At the tail of an underwater robot, the supply lines from the shore meet the robot's own hoses on one upright plate. It takes two G3/4 bulkhead unions and one G1/4, with hexagons of 32 and 17 mm and threads 24 mm long, and one M16 cable socket; each union has a sealing washer that the hole must centre. It is fixed to the upright end of a channel 80 mm wide outside and 70 inside, open at the top and about 78 mm high, whose underside lies 6 mm above the plate's lower edge; a separate rope takes the pull of the lines, so the plate bears only the hose ends and their tightening, and 50 a year are needed.

Four fittings need flat faces and room for a spanner, so a laser-cut plate is enough: S235, 200 × 104 × 4 mm, welded to the channel and painted with it. At 4 mm, most of each union's 24 mm thread is left for the nut and the shore hose.

The two G3/4 unions sit 70 mm to either side of the middle. Their hexagons measure 37 mm over the corners, which leaves about 11 mm to the channel's flange and as much to the plate's edge. The G1/4 drain lies 44 mm above one of them. The cable socket takes the middle, where the channel's flanges shield its lead.

Holes are 26.75, 13.5 and 16.25 mm, only 0.25 to 0.35 over the threads, so each union's sealing washer stays centred. The corners are rounded to 15 mm.

The part in build123d (millimetres):

```python
"""Coupler plate, drawn lying flat: X runs across it from the middle, Y up from its lower edge, Z toward the channel."""

import math
from build123d import *

G14 = 13.16
G34 = 26.44
COUPLER_PLATE, COUPLER_Z = (200, 104, 4), 40
COUPLER_PORTS = {"pressure": (G34, -70, COUPLER_Z), "return": (G34, 70, COUPLER_Z), "drain": (G14, 70, 84)}
COUPLER_GLAND = (0, 58)


def wall_hole(thread):
    """The hole for a bulkhead union or the cable socket: close enough to centre a union's sealing washer."""
    return math.ceil(4 * (thread + 0.2)) / 4


width, height, t = COUPLER_PLATE
with BuildPart() as plate:
    with BuildSketch():
        RectangleRounded(width, height, 15, align=(Align.CENTER, Align.MIN))
        for g, y, z in [*COUPLER_PORTS.values(), (16, *COUPLER_GLAND)]:
            with Locations((y, z)):
                Circle(wall_hole(g) / 2, mode=Mode.SUBTRACT)
    extrude(amount=t)

result = plate.part
```
